In this outrunner motor the outer bell turns with the propeller, and the shaft guides it. Heights are from the underside of the lower bearing.

- Two 4 × 9 × 4 mm ball bearings, at 0 to 4 and 18 to 22. The shaft turns with their inner rings.
- A wave washer on the upper bearing is 0.5 mm high as fitted and pushes with 6 N.
- The bell's hub has a 4.0 mm bore from 23.5 to 33.5 and is pressed on for good.
- The propeller's hub sits on the bell, with a 4.15 mm hole that must be centred.
- A retaining clip for a 3.2 mm groove, 0.6 mm thick, bears under the lower bearing.
- A plug lies at -5.7; stay clear of it.
- The rotor pulls up with 25 N. Drive torque goes from bell to propeller directly.
- Up to 8,900 rpm; 24,000 a year.

The shaft carries thrust and tilt but no drive torque, so 4 mm is enough throughout. Even at the clip's groove, 25 N over 8 mm² is 3 MPa. What matters is that the seats are round, hard and in line. It is therefore turned from stainless 420, hardened, and ground on both diameters.

A collar 5.6 mm across and 1 mm thick sits at 22.5. The bell is pressed home against its top, which fixes the bell's height, and the wave washer pushes on its underside and keeps the clip seated. Below the collar the shaft is 4.00 mm for the bearings; above it, 4.03 mm for the press fit.

The top stands 3 mm above the bell and centres the propeller. The groove is 0.65 mm wide for the 0.6 mm clip. The lower end stops at -2.2, which leaves 3.5 mm to the plug. Both ends are chamfered 0.3 mm.

CAD program (CadQuery, mm):

```python
"""Motor shaft. The underside of the lower bearing is z = 13.5 (BASE_Z); z points up to the propeller."""

import cadquery as cq

BUSH_LIP = 0.6
POD_TOP = 11.4
DAMPER_FLANGE = 1.5
BASE_Z = POD_TOP + BUSH_LIP + DAMPER_FLANGE
STATOR_H = 14
STATOR_Z = 21.5
STATOR_TOP = STATOR_Z + STATOR_H
SHAFT_D, SHAFT_PRESS, SHAFT_END, SHAFT_PILOT = 4, 0.03, 11.3, 3
BEARING_LAND = 5.6
CLIP_GROOVE = 3.2
CLIP_T = 0.6
CLIP_PLAY = 0.05
BELL_TOP = 47
WAVE_FITTED = 0.5
SHAFT_COLLAR = 1
COLLAR_Z = STATOR_TOP + WAVE_FITTED
BELL_SEAT = COLLAR_Z + SHAFT_COLLAR


def turned(points):
    """An outline of (radius, z) revolved about z."""
    return cq.Workplane("XZ").polyline(points).close().revolve(360, (0, 0), (0, 1))


r, press, groove, top = SHAFT_D / 2, (SHAFT_D + SHAFT_PRESS) / 2, BASE_Z - CLIP_T - CLIP_PLAY, BELL_TOP + SHAFT_PILOT
shaft = turned([(0, SHAFT_END), (r - 0.3, SHAFT_END), (r, SHAFT_END + 0.3), (r, groove), (CLIP_GROOVE / 2, groove), (CLIP_GROOVE / 2, BASE_Z), (r, BASE_Z),
                (r, COLLAR_Z), (BEARING_LAND / 2, COLLAR_Z), (BEARING_LAND / 2, BELL_SEAT), (press, BELL_SEAT), (press, top - 0.3), (press - 0.3, top), (0, top)])

result = shaft
```
